A control needs one signal per turn from a display wheel, always at the same angle to its teeth. This part turns with the wheel and gives that signal.

- It is clamped between a hub and the wheel. The hub's flange is 50 across, with a centring spigot 15.9 in diameter and only 4 long, which must centre the wheel as well.
- Four M4 screws on a 36 circle pass through, the first at 0 degrees. A 3 mm dowel stands at radius 21, at 30 degrees.
- An inductive switch, 8 in diameter, looks forward at radius 40, from 1 mm behind this part.
- Nothing but the signal may reach radius 40.
- Speed: up to 200 rpm, both ways. Indoor use.
- Ten a year.

An inductive switch sees steel best, so this is a 1 mm steel sheet, zinc plated. At 1 mm it leaves 3 mm of the spigot for the wheel.

A 50 mm disc matches the flange and is clamped flat by it. From it one finger, 10 mm wide, runs out to radius 45. It covers the switch's 8 mm face fully and passes 5 mm beyond the switch's centre, so small errors in height don't weaken the signal. The rest of the disc ends at radius 25 and stays out of the switch's sight.

The four screw holes are 4.5 mm and don't locate. The 16 mm centre and the 3.1 mm dowel hole do. The laser cuts the centre 1 mm under size and leaves out the dowel hole; both are finished in a jig. As the dowel lies off every line of symmetry, the finger fits in one position only.

CAD program (OpenSCAD, mm):

```openscad
// Index finger.

$fn = 96;

function polar(r, angle) = [r * cos(angle), r * sin(angle)];

CLEAR = 4.5;  // M4
INDEX_R = 40;
FINGER_T = 1;
FINGER_W = 10;
HUB_D = 50;
SPIGOT_D = 16;
HUB_PIN_D = 3;
HUB_PIN_PLAY = 0.1;
HUB_PIN_AT = polar(21, 30);  // off every line of symmetry, so that finger and wheel go on one way only
WHEEL_HOLES = [for (k = [0:3]) polar(18, 90 * k)];
FINGER_CORNER_R = 2;

// Round holes in the sketch.
module circles(points, d) {
    for (p = points)
        translate(p) circle(d = d);
}

module hub_holes() {
    circles([[0, 0]], SPIGOT_D);
    circles(WHEEL_HOLES, CLEAR);
    circles([HUB_PIN_AT], HUB_PIN_D + HUB_PIN_PLAY);
}

module finger_blank() {
    difference() {
        union() {
            circle(d = HUB_D);
            offset(r = FINGER_CORNER_R) offset(delta = -FINGER_CORNER_R)
                translate([0, -FINGER_W / 2])
                    square([INDEX_R + FINGER_W / 2, FINGER_W]);
        }
        hub_holes();
    }
}

linear_extrude(FINGER_T) finger_blank();
```
